An encoder lead leaves a motor's cast cover through this part, which must hold the lead, turn it forward and press its seals to IP67.

The datum is midway between two M2.5 tapped holes, 17.6 mm apart, on a flat pad. The pad is 25 mm wide and runs from 16 mm in front to 11.5 mm behind. The cores come up through a 9 mm hole, 0.5 mm behind the datum. A rubber gasket 1.5 mm thick covers the pad and can be cut to suit.

The lead is 6.5 mm thick, its axis 5 mm above the gasket. A rubber bush 8.5 mm wide seals it and presses down on the gasket at the front; its collar, 9.1 mm wide and 2.2 mm long, lies behind the outlet's front wall. Behind the bush, a ferrule is crimped on the lead: collar 8.8 mm across and 1.5 mm thick, then a hexagon 7 mm across flats. Pull, push and twist must stop there.

The pad reaches about 100 °C. 30,000 a year.

Glass-filled PBT stands the heat and moulds accurately. Every hollow opens downward and the screw pockets open upward, so a two-plate mould without slides does it.

The body is 23 mm wide, 19 mm long and 13.8 mm high, with walls of 1.6 mm, but only 1.2 mm between the screw pockets and the hollow, and over 3 mm behind the pockets. The front opening has a radius of 4.05 mm and squeezes the bush. Behind it, two ribs leave a slot of 1.8 mm for the ferrule's collar, which takes pull and push. The second rib fits the hexagon's flats and takes twist.

Plastic creeps and rubber relaxes, so neither should carry the screws. The 3.46 mm holes take pressed steel sleeves that stand on the pad. Of the outlet itself, only a bead 0.8 mm wide and 0.3 mm high then presses into the gasket, 20% of its thickness.

The bush pushes up in front of the screws and would tip the outlet back. Two heels behind the screws reach 1.5 mm down to the pad through notches in the gasket and stop that.

The model, in CadQuery:

```python
"""Encoder outlet. x and y start at the brief's datum, y to the rear; z = 0 is under the rim, on top of the gasket and 1.5 mm above the pad, z up."""

import cadquery as cq

SQUEEZE = 0.2
front, flare, rear = -12.5, -11, 6.5
nose, half, high = 10.5, 11.5, 13.2
bevel, wall = 3.5, 1.6
screw_x, pocket, floor = 8.8, 6, 4.5
cable, cable_h = 6.5, 5
sleeve_d = 3.5
way = 9.2
ferrule_flats, collar_l = 7, 1.5
OUTLET_DRAFT = 1
OUTLET_CORE_DRAFT = 0.5
OUTLET_STEP = 0.6
OUTLET_EDGE_R = 0.5
OUTLET_GASKET_T = 1.5
BEAD_W, BEAD_H = 0.8, OUTLET_GASKET_T * SQUEEZE  # only this bead and the bush press into an outlet's gasket
HEEL_W = 3.5
HEEL_L = 1.6
HEEL_IN = 0.2
SLEEVE_GRIP = 0.04
BUSH_LIP = 1
BUSH_L = 2.6
BUSH_RIB = 1.3
BUSH_SQUEEZE = 0.2
FERRULE_GAP = 0.15


def outlet_plan():
    """Corners of an outlet's footprint."""
    right = [(nose, front), (half, flare), (half, rear)]
    return right + [(-x, y) for x, y in right[::-1]]


def arch(radius, centre, start, length, below=0):
    """A cutter with a round top on straight sides, from start to the rear."""
    return (
        cq.Workplane("XZ", origin=(0, start, 0))
        .moveTo(-radius, centre)
        .lineTo(-radius - 0.1, -below)
        .lineTo(radius + 0.1, -below)
        .lineTo(radius, centre)
        .threePointArc((0, centre + radius), (-radius, centre))
        .close()
        .extrude(-length)
    )


def bevels(inset, start, end):
    """The wedges that are taken off an outlet's shoulders."""
    low = high - bevel - inset * 2 ** 0.5
    return (
        cq.Workplane("XZ", origin=(0, start, 0))
        .polyline([(half + 2, low - 2), (half + 2, high + 2), (half - high - 2 + low, high + 2)])
        .close()
        .extrude(start - end)
        .mirror("YZ", union=True)
    )


def outlet_room():
    """The hollow under an outlet: a chamber for the bush, a slot between two ribs for the ferrule's collar, and the way for the cores."""
    chamber = front + wall
    slot = chamber + BUSH_L + BUSH_RIB
    rib = slot + collar_l + 2 * FERRULE_GAP
    plan = cq.Workplane("XY")
    for start, end in ((chamber, chamber + BUSH_L), (slot, rib), (rib + BUSH_RIB, rear - wall)):
        plan = plan.moveTo(0, (start + end) / 2).rect(way, end - start)
    room = plan.extrude(high - wall, taper=OUTLET_CORE_DRAFT)

    # the flanks are cored out
    corners = [cq.Vector(x, y, 0) for x, y in outlet_plan()]
    inside = cq.Wire.makePolygon(corners, close=True).offset2D(-wall, "intersection")[0]
    flanks = (
        cq.Sketch()
        .face(inside)
        .rect(way + 2 * wall, -2 * front, mode="s")
        .push([(0, -pocket / 2 - wall - front)])
        .rect(2 * half, -2 * front, mode="s")
        .reset()
    )
    room = room.union(cq.Workplane("XY").placeSketch(flanks).extrude(high - wall, taper=OUTLET_DRAFT))
    room = room.cut(bevels(wall, front, 0))

    # the front wall squeezes the bush, the first rib passes only the sheath, and the second keys the ferrule by its flats
    for radius, centre, start, length in (
        (cable / 2 + BUSH_LIP - BUSH_SQUEEZE, cable_h, front, wall),
        (cable / 2 + 0.15, cable_h, slot - BUSH_RIB, BUSH_RIB),
        (ferrule_flats / 2 + 0.1, cable_h + ferrule_flats / 4, rib, BUSH_RIB),
    ):
        room = room.union(arch(radius, centre, start - 0.3, length + 0.6, BEAD_H))
    return room


def heels():
    """Two heels stand on the pad behind the screws, so that the gasket cannot tip the outlet back."""
    y = rear - HEEL_IN - HEEL_L / 2
    return (
        cq.Workplane("XY")
        .pushPoints([(screw_x, y), (-screw_x, y)])
        .rect(HEEL_W, HEEL_L)
        .extrude(-OUTLET_GASKET_T)
        .edges("|Z")
        .fillet(0.5)
    )


corners = outlet_plan()
footprint = (
    cq.Sketch()
    .polygon(corners + corners[:1])
    .vertices("not >Y")
    .fillet(1)
    .reset()
    .vertices(">Y")
    .fillet(1.5)
    .reset()
)
part = cq.Workplane("XY").placeSketch(footprint).extrude(high + OUTLET_STEP, taper=OUTLET_DRAFT)
step = (
    cq.Workplane("YZ")
    .polyline([
        (front - 1, high),
        (-pocket / 2 - 1.5, high),
        (-pocket / 2, high + OUTLET_STEP),
        (front - 1, high + OUTLET_STEP),
    ])
    .close()
    .extrude(half, both=True)
)
part = part.cut(step).cut(bevels(0, front - 1, 0)).cut(bevels(-bevel / 2, 0, rear + 1))

# the top edges are blended at nose and tail
part = (
    part.edges()
    .filter(lambda e: e.BoundingBox().zmin > floor and not flare + 0.6 < e.Center().y < rear - 1.6)
    .fillet(OUTLET_EDGE_R)
)

# screw pockets, round at their inner ends
pocket_x = screw_x + pocket / 2
part = part.cut(
    cq.Workplane("XY", origin=(0, 0, floor))
    .pushPoints([(pocket_x, 0), (-pocket_x, 0)])
    .slot2D(2 * pocket, pocket)
    .extrude(high, taper=-OUTLET_DRAFT)
)

# sealing bead round the hollow, inside the screws
bead, bead_hole = (
    cq.Workplane("XY", origin=(0, (front + rear) / 2, 0))
    .rect(way + wall + grow, rear - front - wall + grow)
    .extrude(-BEAD_H)
    .edges("|Z")
    .fillet((wall + grow) / 2)
    for grow in (BEAD_W, -BEAD_W)
)
part = part.union(bead.cut(bead_hole))

part = part.cut(outlet_room()).union(heels())
part = part.cut(
    cq.Workplane("XY")
    .pushPoints([(screw_x, 0), (-screw_x, 0)])
    .circle((sleeve_d - SLEEVE_GRIP) / 2)
    .extrude(floor)
)

result = part
```
